- Turns a length of M16 threaded rod, class 10.9, into a bolt that clamps rollers and sleeves onto a hollow axle.
- It pulls with 60 kN and is tightened from the axle's outer end.
- It must sit wholly inside that end: a bore 25.5 mm across and 45 deep, with a flat floor round an 18 mm hole through which the rod comes. The outer 20 mm of the bore is threaded for a puller and must not be touched.
- Rod and head have to come out together when a roller is changed.
- 120 a year; indoor floors, some water.

A standard M16 nut is 24 mm across its flats and nearly 28 across its corners, so it doesn't fit the 25.5 mm bore, and no socket would go round it. The head is therefore a plain cylinder, 25 mm across, driven from inside.

Its length adds up from its jobs: 26 mm of M16 thread, 3 mm of plain bore and a 13 mm deep hexagon socket, 42 mm in all. That leaves it 3 mm below the axle's end. The socket is 14 mm across flats, and 4.4 mm of wall remains outside its corners.

The ring that bears on the floor, 18 to 24.4 mm, sees 60,000 / 213 = 282 MPa. That calls for 42CrMo4 rather than mild steel. The head is turned, drilled and tapped on the bar, parted off and faced, and its socket is broached through the drilled hole. High-strength threadlocker fixes it to the rod, so both unscrew as one bolt.

The model, in CadQuery:

```python
"""Draw bolt head. Set on its rod with high-strength threadlocker, so that both come out as one bolt."""

import math

import cadquery as cq

TAP_DRILL = {3: 2.5, 4: 3.3, 5: 4.2, 6: 5, 8: 6.8, 10: 8.5, 12: 10.2, 16: 14}
ROD_D = 16
BOLT_HEAD_D, BOLT_HEAD_L, BOLT_HEAD_THREAD, BOLT_SOCKET = 25, 42, 26, (14, 13)


def rod(d, z0, z1):
    return cq.Workplane("XY", origin=(0, 0, z0)).circle(d / 2).extrude(z1 - z0)


def hexagon(flats, z0, z1):
    across_corners = flats / math.cos(math.radians(30))
    return cq.Workplane("XY", origin=(0, 0, z0)).polygon(6, across_corners).extrude(z1 - z0)


flats, depth = BOLT_SOCKET
head = (
    rod(BOLT_HEAD_D, 0, BOLT_HEAD_L)
    .edges("%CIRCLE")
    .chamfer(0.3)
    .cut(rod(ROD_D, 0, BOLT_HEAD_THREAD))
    .cut(rod(TAP_DRILL[ROD_D], 0, BOLT_HEAD_L - depth))
    .cut(hexagon(flats, BOLT_HEAD_L - depth, BOLT_HEAD_L))
)

result = head
```
